Design the carriage that runs along a gantry's 150 mm wide beam and holds a vertical slide off its front edge; at most 460 N hangs up to 120 mm ahead of that edge. With x forward and the datum at the centre of the guide blocks' top face, the blocks, 34 mm wide, stand at x ±45, y ±110. An upright plate meets the front edge, x 75, with M8 at y −110, −73, −37 and 0 and dowels at y −55 and −18, all at z 8; its two gussets stand on top at z 16, with M6 at x −16 and −48, y −129 and 19. A gearbox plate 66 × 96 × 8 mm lies flush at x −13, y −40, shifts 2 mm in x, and lowers a 44 mm pinion with 1,800 N of thrust. Strikers hang at x −11, y ±111, and 25 mm buffers, centred at z −16, reach 24 mm in under both ends to meet them. A switch flag hangs on M3 at x −46, y 32 and 48, an earth lug lies on top with M4 at x −55, y 55, a cable bracket stands at x −56, y 76, and bellows meet both ends, y ±150. Dust falls everywhere; the beam's edges lie at z −11. Yearly need: 60.

The hanging slide tries to peel the upright off the front edge with 460 × 0.12 = 55 N m. That edge is only 26 mm high, skirt included, so four M8 screws at z 8 have little lever. The gussets' M6 threads in the top face, up to 123 mm behind the edge, take the moment over a long base. The two edge dowels place the upright before anything is tightened.

It is milled from 6061-T6 plate, 150 × 300 mm. The gearbox pocket is 8 mm deep and lies between the two gussets; its floor is another 8 mm and holds the clamping screws, with a 50 mm hole for the pinion. The pocket is 4 mm wider than the plate, for setting the mesh.

Below, skirts 10 mm deep leave 1 mm to the beam's edges. The skirt behind the rear blocks doubles as their alignment shoulder. A middle rib carries the strikers and ends 24 mm short at both ends to admit the buffers.

CAD program (build123d, mm):

```python
"""Saddle."""

from typing import NamedTuple
from build123d import *

SLIDE_X = -35


class Guide(NamedTuple):
    rail_w: float
    rail_h: float
    screw: float
    sink: float
    block_w: float
    block_l: float
    steel_l: float
    height: float
    holes: tuple


GUIDE = Guide(15, 15, 4, 5.3, 34, 61.4, 39.4, 28, (26, 26))  # HGH15CA: 11 kN a block, of which the work asks under 1


class Module(NamedTuple):
    width: float
    length: float  # between the end plates
    height: float
    end_plate: float
    carriage: float
    travel: float  # between the limit switches
    overrun: float  # from a limit switch to its buffer
    pose: float  # the carriage's middle
    folds: int
    rail_x: float
    seat: float  # height of the rail seats
    rail: float
    block_span: float
    drive_y: float  # pinion or nut from the carriage's middle
    flag_y: float
    switch: tuple  # x and z of the switches' seat
    board: tuple  # middle of the junction board's seat
    lead: float = 0  # height of the switch lead's hole in the end plates
    bias: float = 0  # middle of the travel


BASE = Module(width=150, length=2176, height=80, end_plate=12, carriage=340, travel=1400, overrun=25, pose=-650, folds=64, rail_x=45,
              seat=36, rail=1800, block_span=260, drive_y=54, flag_y=-20, switch=(-30, 22), board=(-14, -980, 22), lead=25)
BEAM = Module(width=150, length=1984, height=90, end_plate=8, carriage=300, travel=1350, overrun=25, pose=20, folds=64, rail_x=45,
              seat=46, rail=1720, block_span=220, drive_y=-40, flag_y=40, switch=(-30, 32), board=(-14, -945, 32), lead=58, bias=5)
SLIDE = Module(width=160, length=570, height=100, end_plate=8, carriage=210, travel=270, overrun=10, pose=145, folds=15, rail_x=48,
               seat=54, rail=510, block_span=140, drive_y=0, flag_y=0, switch=(-34.5, 40), board=(0, -238, 15))
SKIRT = 26  # height of the bellows' and carriages' sides
LAND_W = 12
CORNER_R = 6.5
CARRIAGE_T, RIB_H, RIB_X = 16, 10, (-25, 3)
FOOT_L = 200
FOOT_T = 10
FOOT_ROW = 88
FOOT_PITCH = 40
FOOT_DOWELS = 120
STRIKER, STRIKER_SCREWS = (25, 30, 22), 14
BUFFER_L = 35
BUFFER_STROKE = 11
BUFFER_X = sum(RIB_X) / 2
SLIDE_BUFFER_SPAN = 30  # a pair at each end stops the tool carriage before its bellows closes
EAR_SCREW = (6, 6)
DOWEL_D = 6
DOWEL_PLAY, DOWEL_SLOT_BAND = 1, 0.03  # a dowel's room each way along its slot, and plus or minus on the slot's width
DOWEL_SLOT_W = DOWEL_D + DOWEL_SLOT_BAND  # never tighter than the reamed hole beside it
PINION_X = -13
MESH_PLATE, MESH_SLOTS, MESH_PLAY = (66, 96, 8), (44, 81), 2
MESH_POCKET = (MESH_PLATE[0] + 2 * MESH_PLAY, MESH_PLATE[1] + 0.2)  # the plate lies flush in it
MESH_FLOOR = CARRIAGE_T - MESH_PLATE[2]
JACK_Z = 11
JACK_THREAD = 12
PILOT_D = 50
EDGE_BOLTS = (-55, -18, 18, 55)
EDGE_DOWELS = (0, 37)
GUSSET_T = 12
TOE_SCREWS = (91, 123)
COVER_T, COVER_SCREWS, COVER_SCREW_Z, COVER_REBATE = 2, (-70, 70), 15, 14
COVER_RELIEF, COVER_PLAY = 1.5, 0.3  # chamfer and play for the cover's bends
TOOL_W = SLIDE.width - 2 * COVER_T - COVER_PLAY
TOOL_T = 23  # the tool face stands 5 proud of bellows and end plates
TOOL_SQUARE = 100  # four M6 and two dowel holes; the plain cover only guards them until a tool is fitted
NUT_HOUSING_SCREWS = (36, 24)
FLAG_SCREWS = (-16, 16)
POWER_D = 6.5
ENCODER_D = 6
BRAKE_D = 5
SIGNAL_D = 4
EARTH_D = 2.8
SADDLE_EARTH = (-55, 55)


class Chain(NamedTuple):
    pitch: float
    height: float
    width: float
    radius: float
    links: int
    end: float  # length of an end link
    lead: float  # how far the towed pivot stands ahead of the fixed one
    wall: float  # of an end link
    floor: float  # of an end link
    lanes: tuple  # each cable's place across and up, and its diameter
    screw_rows: tuple = (0,)  # in the sides of an end link


def side_by_side(pitch, high, *sizes, middle=0):
    return tuple((middle + (i - (len(sizes) - 1) / 2) * pitch, high, d) for i, d in enumerate(sizes))


OUTER_CABLES, INNER_CABLES = (POWER_D, ENCODER_D, POWER_D, ENCODER_D), (BRAKE_D, SIGNAL_D, SIGNAL_D, SIGNAL_D)
LANE, OUTER_LAYER, INNER_LAYER = 8, -4, 3.5  # spacing and heights of the cables in the chain
BEAM_CHAIN = Chain(40, 32, 55, 45, 22, 46, 20, 6, 8, (*side_by_side(LANE, OUTER_LAYER, *OUTER_CABLES),
                                                      *side_by_side(LANE, INNER_LAYER, *INNER_CABLES, middle=LANE / 2), (-2 * LANE, INNER_LAYER, EARTH_D)))
END_SCREWS = (8, 22)
BEAM_CHAIN_AT = (107, 189.5)
TOW_SCREWS = ((72, 96), (122, 138))
BRACKET_SCREWS = (48, 64)
SLIDE_BRACKET_SCREWS = (56, 80)
SLIDE_BRACKET_Z = 4
UP = (0, 0, 1)
DOWN = (0, 0, -1)
RIGHT = (1, 0, 0)
LEFT = (-1, 0, 0)
BOTH = (-1, 1)
THREAD_PITCH = {3: 0.5, 4: 0.7, 5: 0.8, 6: 1, 8: 1.25}
TAP_DRILL = {3: 2.5, 4: 3.3, 5: 4.2, 6: 5, 8: 6.8}
CLEARANCE = {3: 3.4, 4: 4.5, 5: 5.5, 6: 6.6, 8: 9}
COUNTERBORE = {4: 7.5, 5: 9.5, 6: 11, 8: 14}


class Holes(NamedTuple):
    """Like holes in one face: tapped, reamed or drilled, the last with a counterbore if sink is given."""
    kind: str
    d: float
    side: tuple
    points: list
    depth: float
    through: bool = True
    sink: float = 0
    sink_d: float = 0
    slot: tuple = ()  # middle of the dowel slot that goes with a reamed hole

    @property
    def pilot_depth(self):
        return self.depth if self.through or self.kind == "drill" else self.depth + (3 * THREAD_PITCH[self.d] if self.kind == "tap" else 1)

    @property
    def pilot_d(self):
        return TAP_DRILL[self.d] if self.kind == "tap" else round(self.d - 0.2, 1)


def tapped(size, side, points, depth, through=False):
    return Holes("tap", size, side, points, depth, through)


def dowelled(side, points, depth, through=False):
    return Holes("ream", DOWEL_D, side, points, depth, through)


def plain(d, side, points, depth, through=True):
    return Holes("drill", d, side, points, depth, through)


def sunk(size, side, points, depth, sink=None):
    return Holes("drill", CLEARANCE[size], side, points, depth, True, sink or size + 0.5, COUNTERBORE[size])


def drill(*groups):
    for g in groups:
        with Locations(*[Plane(p, z_dir=g.side).location for p in g.points]):
            if g.sink:
                CounterBoreHole(g.d / 2, g.sink_d / 2, g.sink, g.depth)
            else:
                Hole(g.d / 2, g.depth)
            if g.kind != "drill" and not g.through:
                Hole(g.pilot_d / 2, g.pilot_depth)
        if g.slot:
            with BuildSketch(Plane(g.slot, x_dir=Vector(g.slot) - Vector(g.points[0]), z_dir=g.side)) as slot:
                SlotCenterToCenter(2 * DOWEL_PLAY, DOWEL_SLOT_W)
            extrude(slot.sketch, -g.depth, mode=Mode.SUBTRACT)


def grid(dx, dy, z, x=0, y=0):
    """The corners of a rectangle about x, y; two points if one side is 0."""
    return sorted({(x + i * dx / 2, y + j * dy / 2, z) for i in BOTH for j in BOTH})


def row(count, pitch, middle=0):
    return [middle + (i - (count - 1) / 2) * pitch for i in range(count)]


def slab(x0, x1, y0, y1, z0, z1, mode=Mode.ADD):
    with Locations(((x0 + x1) / 2, (y0 + y1) / 2, (z0 + z1) / 2)):
        Box(abs(x1 - x0), abs(y1 - y0), abs(z1 - z0), mode=mode)


def buffer_row(m):
    return row(2, SLIDE_BUFFER_SPAN) if m is SLIDE else [BUFFER_X]


GUSSET_SPAN = SLIDE.width - GUSSET_T
BRACKET_X = BEAM_CHAIN_AT[0] + BEAM_CHAIN.lead - BEAM_CHAIN.end + sum(END_SCREWS) / 2


def carriage_t(m):
    return TOOL_T if m is SLIDE else CARRIAGE_T


def striker_row(m):
    """On the rack modules the buffers reach in under the carriage."""
    return row(2, m.carriage - STRIKER[1] - (0 if m is SLIDE else 2 * (BUFFER_L - BUFFER_STROKE)))


def striker_seat(m):
    return 0 if m is SLIDE else -RIB_H


def ear_holes(m, s, ends=BOTH):
    z = m.height - SKIRT + EAR_SCREW[1] - m.seat - GUIDE.height
    return tapped(4, (s, 0, 0), [(s * m.width / 2, end * (m.carriage / 2 - EAR_SCREW[0]), z) for end in ends], 7.6)


def carriage_holes(m):
    """A carriage has z = 0 on its blocks."""
    t = carriage_t(m)
    blocks = [p for x, y, _ in grid(2 * m.rail_x, m.block_span, t) for p in grid(*GUIDE.holes, t, x, y)]
    holes = {
        "blocks": sunk(GUIDE.screw, UP, blocks, t, t - CARRIAGE_T + GUIDE.screw + 0.5),
        "flag": tapped(3, DOWN, grid(0, FLAG_SCREWS[1], 0, m.switch[0] + FLAG_SCREWS[0], m.flag_y), 8),
        "strikers": tapped(6, DOWN, [at for y in striker_row(m) for x in buffer_row(m) for at in grid(0, STRIKER_SCREWS, striker_seat(m), x, y)], 14),
        "left ears": ear_holes(m, -1),
        "right ears": ear_holes(m, 1)}
    if m is not SLIDE:
        thread_from = PINION_X - MESH_POCKET[0] / 2 - JACK_THREAD
        holes["mesh plate"] = tapped(5, UP, grid(*MESH_SLOTS, MESH_FLOOR, PINION_X, m.drive_y), MESH_FLOOR, True)
        holes["jack way"] = plain(CLEARANCE[5], LEFT, [(-m.width / 2, m.drive_y, JACK_Z)], m.width / 2 + thread_from, False)
        holes["jack"] = tapped(5, LEFT, [(thread_from, m.drive_y, JACK_Z)], JACK_THREAD, True)
    if m is BASE:
        holes["foot"] = tapped(6, UP, [(x, y + FOOT_Y, t) for x, y, _ in FOOT_SLOTS.points], 14)
        holes["dowels"] = dowelled(UP, grid(FOOT_DOWELS, 0, t, y=FOOT_Y), 12)
        holes["towing"] = tapped(5, LEFT, [(-m.width / 2, y, t / 2) for pair in TOW_SCREWS for y in pair], 9.5)
    if m is BEAM:
        y, edge = SLIDE_X - m.pose, m.width / 2
        holes["upright"] = tapped(8, RIGHT, [(edge, y + at, t / 2) for at in EDGE_BOLTS], 15.5)
        holes["dowels"] = dowelled(RIGHT, [(edge, y + at, t / 2) for at in EDGE_DOWELS], 12)
        holes["gussets"] = tapped(6, UP, [at for x in TOE_SCREWS for at in grid(0, GUSSET_SPAN, t, edge - x, y)], 10.5)
        holes["towing"] = tapped(5, UP, [(-at, BRACKET_X - m.pose, t) for at in BRACKET_SCREWS], 10)
        holes["earth"] = tapped(4, UP, [(*SADDLE_EARTH, t)], 8.5)
    if m is SLIDE:
        holes["nut housing"] = sunk(5, UP, grid(*NUT_HOUSING_SCREWS, t), t)
        holes["tool"] = tapped(6, UP, grid(TOOL_SQUARE, TOOL_SQUARE, t), 15)
        holes["tool dowels"] = dowelled(UP, grid(0, TOOL_SQUARE, t), 12)
        holes["towing"] = tapped(4, RIGHT, [(m.width / 2, y, SLIDE_BRACKET_Z) for y in SLIDE_BRACKET_SCREWS], 8.5)
        for s, side in zip(BOTH, (LEFT, RIGHT)):
            holes[f"cover {s}"] = tapped(4, side, [(s * TOOL_W / 2, y, COVER_SCREW_Z) for y in COVER_SCREWS], 7.6)
    return holes


def channels(m):
    """Where the blocks and the rack pass under a carriage: from x, to x. The first wall is the shoulder for the master rail's blocks."""
    shoulder, skirt = -m.rail_x - GUIDE.block_w / 2, m.width / 2 - LAND_W
    return [(shoulder, skirt)] if m is SLIDE else [(shoulder, RIB_X[0]), (RIB_X[1], skirt)]


def rib_end(m):
    return striker_row(m)[1] + STRIKER[1] / 2


FOOT_Y = (FOOT_L - BASE.carriage) / 2
FOOT_SLOTS = sunk(6, UP, [(x, -FOOT_ROW, FOOT_T) for x in row(4, FOOT_PITCH)] + grid(3 * FOOT_PITCH, 0, FOOT_T, y=FOOT_ROW), FOOT_T)
m = BEAM

with BuildPart() as p:
    with BuildSketch(Plane.XY.offset(m.height - SKIRT - m.seat - GUIDE.height)):
        Rectangle(m.width, m.carriage)
    extrude(amount=m.seat + GUIDE.height + carriage_t(m) - m.height + SKIRT)
    for x0, x1 in channels(m):
        slab(x0, x1, -m.carriage, m.carriage, -RIB_H, 0, Mode.SUBTRACT)
    if m is SLIDE:
        for s in BOTH:
            slab(s * TOOL_W / 2, s * m.width, -m.carriage, m.carriage, TOOL_T - COVER_REBATE, TOOL_T, Mode.SUBTRACT)
        chamfer(p.edges().filter_by(Axis.Y).group_by(Axis.Z)[-1], COVER_RELIEF)
    else:
        for end in BOTH:
            slab(*RIB_X, end * rib_end(m), end * m.carriage, -RIB_H, 0, Mode.SUBTRACT)
        with BuildSketch(Plane((PINION_X, m.drive_y, MESH_FLOOR))):
            RectangleRounded(*MESH_POCKET, CORNER_R)
        extrude(amount=MESH_PLATE[2], mode=Mode.SUBTRACT)
        with Locations((PINION_X, m.drive_y)):  # the pinion drops through here
            Hole(PILOT_D / 2)
    drill(*carriage_holes(m).values())

result = p.part
```
